A wheelchair legrest hangs beside the chair's front post. This piece reaches back from the legrest's upright, holds the bumper that meets the post, and backs up the upper hinge plate.

Datum: the axis of the upright, a vertical steel tube of 22 mm.

- The chair's post, 22.2 mm across, has its axis 39.6 mm behind the datum.
- The rubber bumper has a head 22 mm across and 3 mm thick, and a stem 19.4 mm across and 10 mm long. The stem needs 0.8 mm of squeeze; the head is to be squeezed 0.5 mm by the post.
- A 5 mm hinge plate joins the outboard side, 11 mm from the datum, as far as 22 mm behind it. Its pin takes up to 1.1 kN horizontally, 32.5 mm outboard and 35.5 mm behind.
- Outdoor use. 20,000 a year.

The post's face is 39.6 - 11.1 = 28.5 mm behind the upright's axis. A 3 mm bumper head squeezed by 0.5 mm puts the end of this piece at 26 mm.

It is S355 steel tube, 22 mm outside with a 1.7 mm wall. The 18.6 mm bore gives the bumper's stem its 0.8 mm of squeeze, and the outside touches the hinge plate's edge at 11 mm, so the two can be welded along their length.

The front end is coped to sit round the upright. The cope stops 4 mm short of the upright's axis, which leaves its tips about 0.75 mm thick instead of running out to a knife edge that would burn away in the weld. The bumper's stem ends 16 mm from the axis, 5 mm clear of the upright. Sawing and coping are the only cuts; the tube is powder coated after welding.

CAD program (OpenSCAD, mm):

```openscad
// Stub. The upright's axis lies along x, and +z runs back toward the chair's post.

$fn = 96;

// outside and wall, the same for the upright and this piece
TUBE_D = 22;
TUBE_WALL = 1.7;
COPE_BACK = 4;  // a coped tube ends this far short of the other's axis
STUB_REACH = 26;
TUBE_BORE = TUBE_D - 2 * TUBE_WALL;
eps = 0.01;

module tube(d, bore, length) {
    difference() {
        cylinder(d = d, h = length);
        translate([0, 0, -eps])
            cylinder(d = bore, h = length + 2 * eps);
    }
}

d = TUBE_D;
bore = TUBE_BORE;
length = STUB_REACH;

module cope() {
    rotate([0, 90, 0])
        cylinder(d = d, h = 2 * d, center = true);
}

difference() {
    translate([0, 0, COPE_BACK])
        tube(d, bore, length - COPE_BACK);
    cope();
}
```
